Job: carry the radio link's wire antenna behind the tail of a small quadcopter, level and crosswise.

Datum is the tail post's axis, z = 0 on the guard's top face, +y rearward. The post is 3.5 mm across and its foot ends 3.0 mm above the guard. An M2 screw runs up the axis from the guard into the post.

The antenna is a soft sleeved wire, 49 mm long and 1.3 mm across, with a thicker middle 9 mm long. Its axis should lie at y = 16.2, z = 0. It has to be threaded in by hand and must not slide out.

The tail gets knocked. The guard's two rear lips, 30.1 mm in radius about (±32.5, -14.8), rise to z = 0.8 and can catch the part after it has given about 3 mm. It must spring back afterwards. One per craft, 1,000 a year.

Springing back after a knock calls for a material that flexes, and PA12 printed from powder does so without a tool. The arms lie along the layers, so bending doesn't pull the layers apart.

A 3 mm floor fills the gap between guard and post and is clamped there. A sleeve, 5.8 mm outside and 3.8 mm inside, rises 3 mm round the post's foot, loose enough to push on.

Two arms sweep back at 45 degrees, 5 mm tall but only 2.3 mm wide, so they yield until their end lugs rest on the guard's lips. The stress in such a knock is still to be tested.

Only the screw's grip keeps the holder from turning on its post. With 100 N of clamping and a friction coefficient of 0.25 that is about 0.09 N m, or 7 N at one lug. If the lugs met the lips only after the brief's 3 mm, bending an arm that far would take about 25 N, so a knock on one side would turn the holder by about 7 degrees and leave it there. Each lug's front edge therefore reaches forward to y = 9.6, 0.5 mm from the lip. Bending an arm that far takes only about 6 N, and it springs back. That is little less than 7 N, so once the screw's grip eases the holder may turn first. The lip then stops it within 2 degrees, but doesn't turn it back, so that much still misses the need to spring back. The radio link feels it no more than a 2 degree turn of the craft, and the holder can be turned back by hand.

The lugs are 2.6 mm thick and 22.8 mm apart. Their eyes are 1.1 mm, so they squeeze the 1.3 mm soft sleeve, and the antenna's thick middle stays captive between them.

The part in OpenSCAD (millimetres):

```openscad
// Dipole holder.

$fn = 96;

PLATE_T = 3;
TAIL_Y = 47.3;
M2_CLEAR = 2.2;
WEB_Z = 13;
POST_D = 3.5;
HOLDER_FLOOR = PLATE_T;
SLEEVE_D = 5.8;
SLEEVE_BORE = POST_D + 0.3;
DIPOLE_Y = 63.5;
DIPOLE_Z = 13;
DIPOLE_D = 1.3;
HOLDER_TOP = 19;
HOLDER_X = 11.4;
HOLDER_T = 2.6;
HOLDER_EYE = DIPOLE_D - 0.2;  // the eyes squeeze the dipole's soft sleeve
HOLDER_ARM = 2.3;  // slim, to give in a knock until the lugs meet the guard's lips
HOLDER_FRONT = 9.6;  // the lugs' front edges, from the post's axis: 0.5 from the guard's lips, which keep the holder from turning

eps = 0.01;

function unit(v) = v / norm(v);
function xy(c) = [c[0], c[1]];

// The points of corner b, between a and c, rounded by radius r.
function rounded(a, b, c, r, steps = 32) =
    r == 0 ? [b] :
    let (
        u = unit(a - b),
        v = unit(c - b),
        half = acos(u * v) / 2,
        centre = b + unit(u + v) * r / sin(half),
        start = b + u * r / tan(half) - centre,
        from = atan2(start[1], start[0]),
        turn = sign(cross(b - a, c - b)) * (180 - 2 * half)
    )
    [for (i = [0:steps]) centre + r * [cos(from + turn * i / steps), sin(from + turn * i / steps)]];

// A face through corners [x, y, radius], each rounded by its own radius.
module outline(corners) {
    n = len(corners);
    polygon([
        for (i = [0:n - 1])
            each rounded(xy(corners[(i + n - 1) % n]), xy(corners[i]), xy(corners[(i + 1) % n]), corners[i][2])
    ]);
}

// About the tail post's axis, from the guard's top.
module dipole_holder() {
    y = DIPOLE_Y - TAIL_Y;
    z = DIPOLE_Z - WEB_Z;
    top = HOLDER_TOP - WEB_Z;
    end = y - 2.6;
    slant = HOLDER_ARM * sqrt(2);

    module arm() {
        translate([0, 0, 1])
            linear_extrude(top - 1)
                polygon([
                    [0, end - HOLDER_X],
                    [0, end - HOLDER_X - slant],
                    [HOLDER_X + HOLDER_T, end + HOLDER_T - slant],
                    [HOLDER_X + HOLDER_T, end],
                    [HOLDER_X, end]
                        + [0, 0]
                ][0] == undef ? [] : [
                    [0, end - HOLDER_X],
                    [0, end - HOLDER_X - slant],
                    [HOLDER_X + HOLDER_T, end + HOLDER_T - slant],
                    [HOLDER_X + HOLDER_T, end],
                    [HOLDER_X, end]
                ]);
    }

    module lug() {
        translate([HOLDER_X, 0, 0])
            rotate([90, 0, 90])
                linear_extrude(HOLDER_T)
                    difference() {
                        outline([
                            [HOLDER_FRONT, top, 0],
                            [y - 2.6, top, 0],
                            [y + 5.2, z - 3.2, 3.1],
                            [HOLDER_FRONT, z - 3.2, 1.5]
                        ]);
                        translate([y, z])
                            circle(d = HOLDER_EYE);
                    }
    }

    difference() {
        union() {
            for (side = [0, 1])
                mirror([side, 0, 0]) {
                    arm();
                    lug();
                }
            cylinder(d = SLEEVE_D, h = top);
        }
        translate([0, 0, -eps])
            cylinder(d = M2_CLEAR, h = top + 2 * eps);
        translate([0, 0, HOLDER_FLOOR])
            cylinder(d = SLEEVE_BORE, h = top - HOLDER_FLOOR + eps);
    }
}

dipole_holder();
```
